Design the motor-side socket for a six-way feedback plug. Datum: the flat pad it stands on, from the port's centre.

- Plug nose: needs an opening 13.7 x 4.2, 5.5 deep. Its key is 8.2 wide, reaches 4.9 to the +y side and needs 4.5 of depth.
- The pad has M2 threads at (±6.7, ±4.75). The plug's own screws use (6.7, 4.75) and (-6.7, -4.75).
- Six contacts in a row at 1.9 pitch, 1.0 thick where held, over 2.5 of length. They stand 3 above the opening's floor; the first stands 4.5.
- Pad: 20.2 x 17.2, with a 13.3 x 3.7 window. A recess round the window, 15.6 x 6 and 1.2 deep, holds a 1.5 gasket to be squeezed flat.
- Height above the pad: at most 12.
- 5 V signals, 85 °C, water jets with the plug fitted.
- 20,000 a year.

Thin walls, a keyed opening and six held contacts suit an injection moulding. PBT-GF30 V0 keeps its size at 85 °C and resists flame. The contacts are moulded in, so nothing has to be pressed through a finished wall.

The body is 17.5 x 13.5 and 6.5 high: the plug's 5.5 over a floor of 1.0. The tallest contact ends 1.0 below the rim and is protected. A neck 12.8 x 3.2 reaches 1.5 into the window. With the floor it gives the contacts their 2.5 of grip.

Two opposite corners are cut down to 1.1 for the socket's own M2 screws. An M2 x 4 screw then has 2.9 of thread in the pad, and pulls the flat foot onto the gasket. The other two corners stay full height, with 2.4 holes for the plug's screws.

The front wall steps down to 1.1 over much of its length. The thinnest walls are about 0.7, beside the plug's screw holes, and the sides taper 0.5° to leave the mould.

CAD program (CadQuery, mm):

```python
"""Encoder socket."""

import cadquery as cq

DRAFT = 1
PLASTIC_DRAFT = 0.5
CLEAR = {2: 2.4, 3: 3.4}
SOCKET_L, SOCKET_W, SOCKET_H, SOCKET_BASE = 17.5, 13.5, 6.5, 1.1
SOCKET_X, SOCKET_Y, SOCKET_NOTCH_R = 6.7, 4.75, 1.85
CAVITY_L, CAVITY_W, CAVITY_FLOOR, SIGNAL_PITCH = 13.7, 4.2, 1, 1.9
NECK_L = 12.8
NECK_W = 3.2
PINS = 6
PIN_SEAT_D = 1
PIN_GRIP = 2.5
SIGNAL_ROW = [((k - (PINS - 1) / 2) * SIGNAL_PITCH, 0) for k in range(PINS)]

socket = cq.Workplane("XY").rect(SOCKET_L, SOCKET_W).extrude(SOCKET_H, taper=PLASTIC_DRAFT)
top = cq.Workplane("XY", origin=(0, 0, SOCKET_H))

notch_x = SOCKET_X - SOCKET_NOTCH_R + 8 / 2
notch_y = SOCKET_Y - SOCKET_NOTCH_R + 8 / 2
notches = (
    cq.Sketch()
    .push([(notch_x, -notch_y), (-notch_x, notch_y)])
    .rect(8, 8)
    .reset()
    .vertices()
    .fillet(SOCKET_NOTCH_R)
)
# room for the screw heads
socket = socket.cut(top.placeSketch(notches).extrude(SOCKET_BASE - SOCKET_H, taper=PLASTIC_DRAFT))
# step in the front wall
socket = socket.cut(
    top.center(-3.4 + 11 / 2, -3.5 - 5 / 2).rect(11, 5).extrude(SOCKET_BASE - SOCKET_H, taper=PLASTIC_DRAFT)
)

cavity = top.rect(CAVITY_L, CAVITY_W).extrude(CAVITY_FLOOR - SOCKET_H, taper=PLASTIC_DRAFT)
keyway = top.center(0, 4.9 / 2).rect(8.2, 4.9).extrude(2 - SOCKET_H, taper=PLASTIC_DRAFT)  # the plug's key
socket = socket.cut(cavity).cut(keyway)

neck = cq.Sketch().rect(NECK_L, NECK_W).vertices().fillet(0.8)
socket = socket.union(cq.Workplane("XY").placeSketch(neck).extrude(CAVITY_FLOOR - PIN_GRIP, taper=DRAFT))

screw_hole = cq.Solid.makeCone(CLEAR[2] / 2 - 0.05, CLEAR[2] / 2 + 0.05, SOCKET_H)
socket = socket.cut(
    cq.Workplane("XY")
    .rarray(2 * SOCKET_X, 2 * SOCKET_Y, 2, 2)
    .eachpoint(lambda loc: screw_hole.moved(loc))
)

result = socket.copyWorkplane(top).pushPoints(SIGNAL_ROW).hole(PIN_SEAT_D)
```
